Owners pull this tub out of the tail of a robot vacuum, tip out the dust and push it back, perhaps daily. Datum: the floor under the robot's centre, x rearward, y right, z up, in mm. Its bay is 165 wide from x 50, flares toward the rim at radius 161, and has guide rails 158.7 apart on its floor at z 24.5. Dirty air enters through an 80 wide mouth centred on x 54.2, y −7.5, in a slope where x + z = 88.2, the back of the roller's tunnel, which drops upright at x 61 below z 27; clean air leaves forward at x 47.1, y −50 to 30, z 64.5 to 72.5. Soft gaskets at both need 2.9 of gap. The tub carries a filter tray at z 61, whose filter box hangs down to z 50.3, a rubber flap 84 wide, glued inside the front wall at z 53 to 59 and hanging over the inlet, a snap-on lid at z 73.4, and a sprung thumb catch 44 wide at the tail that moves down 3. It must hold 0.35 litres and survive a fall from the hand. 150,000 a year.

Daily handling and a lid that snaps on and off ask for a tough plastic, so the tub is moulded in PC-ABS with 2 mm walls.

- **Front:** it slopes parallel to the robot's mouth, 2.9 mm away. Pushing the bin home squeezes both gaskets, with no sliding seal to wear.
- **Openings:** the inlet is cut straight up through the slope and the outlet is a notch in the rim. Both form where the mould halves shut on each other, without slides.
- **Dust:** a low dam behind the inlet, up to z 39, holds back the first dirt when the air stops. It is open at both ends, and 0.35 litres of dirt reach about z 49, above dam and inlet, so it is the rubber flap that keeps the dirt in.
- **Catch:** it runs in a shaft walled off from the dust, with a post for its spring, so grit can't jam it.
- **Tray and lid:** ribs carry the tray at z 61, and ledges on both side walls hold the lid's hooks. The two ribs at x 118 sit at y ±104.8, where they join the wall from floor to top and still reach 3 mm under the tray. At y ±99 they would stand free, 2 to 3 mm from the wall, 34 mm tall and 1.2 mm thick at the top, and about 4 N sideways at the tip would make them yield.

The volume up to the tray comes to an estimated 0.50 litres, still to be measured: 16 800 mm² × 34.4 mm, less 0.02 litres for the sloped front and 0.06 for the filter's box. Some 0.38 litres of it lie below that box, so the 0.35 fit there too.

The part in CadQuery (millimetres):

```python
"""Dust bin."""

import math
import cadquery as cq

WALL, THIN = 2, 1.5
DRAFT = 0.6
TAPER = math.tan(math.radians(DRAFT))
SMALL_BOSS = 4.6
LAND_R = 158.8
DISC_R = 149
HEIGHT = 80
RIM_Z = 78.5
ROLLER_X = 38
ROLLER_Y = -7.5
CHAMBER_R = 21
SLOPE, MOUTH_X, MOUTH_W, MOUTH_GAP = 88.2, 54.2, 80, 2.9   # the suction mouth lies in the face x + z = SLOPE, with a gap for its gasket
FAN_Z = 44
FAN_H = 19
DUCT_Z = FAN_Z + FAN_H
DUCT_Y = (-50, 30)
BIN_FRONT = 50
BIN_Y = 79.5
BIN_R = 160.8
BIN_Z = 24.6
BIN_TOP = 73.4
SEAM_ANGLE = 51.8
TRAY_Z = 61
LID_HOOK_X, LID_HOOK_Z = 73, 62                 # a thumb pushes the lid off by its lugs
CATCH_W = 44
CATCH_FRONT = 135
CATCH_SPRING_X = 147
CATCH_POST_Z = 58
CATCH_TRAVEL = 3
CATCH_PAD_Z = 68


def polar(r, angle):
    return r * math.cos(math.radians(angle)), r * math.sin(math.radians(angle))


def block(x0, x1, y0, y1, z0, z1, r=0):
    """A block that has its size at z0 and narrows by the draft to z1."""
    sketch = cq.Sketch().rect(x1 - x0, y1 - y0)
    if r:
        sketch = sketch.vertices().fillet(r)
    return (
        cq.Workplane(origin=((x0 + x1) / 2, (y0 + y1) / 2, z0))
        .placeSketch(sketch)
        .extrude(z1 - z0, taper=DRAFT)
    )


def disc(r, z0, z1):
    """A disc about the robot's axis, with radius r at z0, narrowing by the draft to z1."""
    return (
        cq.Workplane(origin=(0, 0, z0))
        .circle(r)
        .extrude(z1 - z0, taper=DRAFT)
        .rotate((0, 0, 0), (0, 0, 1), 180)
    )


def rib(x0, x1, y0, y1, z0, z1):
    """A drafted rib that stands on z0 and has the given outline at z1."""
    by = abs(z1 - z0) * TAPER
    return block(x0 - by, x1 + by, y0 - by, y1 + by, z0, z1)


def bin_sides():
    """The outline of the bin's front and sides; it runs out past the round rear."""
    corner, out = polar(DISC_R, SEAM_ANGLE), polar(175, SEAM_ANGLE)
    half = [(BIN_FRONT, BIN_Y), (87.4, BIN_Y), corner, out, (190, out[1])]
    points = [(x, -y) for x, y in half] + half[::-1]
    box = cq.selectors.BoxSelector
    sketch = (
        cq.Sketch()
        .polygon([*points, points[0]])
        .vertices(box((87, -80, -1), (88, 80, 1)))
        .fillet(2)
        .reset()
        .vertices("<X")
        .fillet(5)
        .reset()
        .vertices(box((corner[0] - 0.1, -118, -1), (corner[0] + 0.1, 118, 1)))
        .fillet(5)
        .reset()
    )
    return sketch.faces().val().outerWire()


def catch_room(grow, z0, z1):
    return block(CATCH_FRONT - grow, 170, -CATCH_W / 2 - grow, CATCH_W / 2 + grow, z0, z1, 1.5 + grow)


def bin_form(w):
    """The bin's tub, shrunk by w; its front is cut back to stay MOUTH_GAP away from the mouth's slope."""
    slope = SLOPE + (MOUTH_GAP + w) * math.sqrt(2)
    rear = ROLLER_X + CHAMBER_R + 2 * WALL + w
    top, bottom = RIM_Z + w / 20, BIN_Z + w
    sides = bin_sides()
    if w:
        sides = sides.offset2D(-w, "intersection")[0]
    front = (
        cq.Workplane("XZ")
        .polyline([(40, 20), (rear + 0.1, 20), (rear, slope - rear), (40, slope - 40)])
        .close()
        .extrude(100, both=True)
    )
    return (
        cq.Workplane()
        .add(sides.translate(cq.Vector(0, 0, top)))
        .toPending()
        .extrude(bottom - top, taper=DRAFT)
        .intersect(disc(BIN_R - w, top, bottom))
        .cut(front)
    )


part = bin_form(0).cut(bin_form(WALL))

# The catch's shaft, walled off from the dust
part = part.union(
    catch_room(WALL + 0.2, BIN_Z + 1, RIM_Z - 1).intersect(disc(BIN_R - 1, BIN_Z + 1, RIM_Z - 1))
)
part = part.cut(
    catch_room(0.3, RIM_Z, BIN_Z + WALL).intersect(disc(BIN_R - WALL - 0.05, RIM_Z, BIN_Z + WALL))
)
part = part.cut(
    block(150, 170, -CATCH_W / 2 - 0.3, CATCH_W / 2 + 0.3, RIM_Z + 1, CATCH_PAD_Z - CATCH_TRAVEL)
)
post_h = CATCH_POST_Z - BIN_Z - 1
post = (
    cq.Workplane(origin=(CATCH_SPRING_X, 0, BIN_Z + 1))
    .circle(10.6 / 2 + post_h * TAPER)
    .extrude(post_h, taper=DRAFT)
)
post_core = (
    cq.Workplane(origin=(CATCH_SPRING_X, 0, BIN_Z - 1))
    .circle(7.6 / 2)
    .extrude(CATCH_POST_Z - WALL - BIN_Z + 1, taper=DRAFT)
)
seat_r = (SMALL_BOSS + 0.4) / 2
seat = (
    cq.Workplane("XZ", origin=(CATCH_SPRING_X, 0, CATCH_POST_Z))
    .polyline([(0, 0), (seat_r + 0.2, 0), (seat_r, -0.2), (seat_r, -3), (0, -3)])
    .close()
    .revolve(360, (0, 0, 0), (0, 1, 0))
)
part = part.union(post).cut(post_core).cut(seat)

# Ribs under the filter tray, a dam behind the inlet, and the lid's catches
for x, y in ((68, BIN_Y - 3), (118, 104.8)):    # each joins the wall, which keeps it from bending
    tray_rib = rib(x - 0.6, x + 0.6, y - 2, y + 2, BIN_Z + 1, TRAY_Z)
    part = part.union(tray_rib).union(tray_rib.mirror("XZ"))
part = part.union(rib(CATCH_FRONT - 4.5, CATCH_FRONT - 1, -0.6, 0.6, BIN_Z + 1, TRAY_Z))
part = part.union(rib(76, 77.2, ROLLER_Y - 45, ROLLER_Y + 45, BIN_Z + 1, 39))
lid_hook = block(LID_HOOK_X - 4, LID_HOOK_X + 4, BIN_Y - 1, BIN_Y + 0.6, BIN_TOP, LID_HOOK_Z)
part = part.union(lid_hook).union(lid_hook.mirror("XZ"))

under_lid = (
    cq.Workplane("XZ")
    .moveTo(0, BIN_TOP)
    .lineTo(147.5, 73.4)
    .threePointArc((152.3, 73.1), (158.4, 76))
    .lineTo(LAND_R, 76)
    .lineTo(LAND_R + 0.03, HEIGHT)
    .lineTo(0, HEIGHT)
    .close()
    .revolve(360, (0, 0, 0), (0, 1, 0))
)
inlet = (
    cq.Workplane(origin=(MOUTH_X + 2.1, ROLLER_Y, 28))
    .rect(7, MOUTH_W)
    .extrude(46 - 28)
    .edges("|Z")
    .fillet(3)
)
duct = block(BIN_FRONT - 1, BIN_FRONT + 3, *DUCT_Y, BIN_TOP + 1, DUCT_Z + THIN)
part = part.cut(under_lid).cut(inlet).cut(duct)

result = part
```
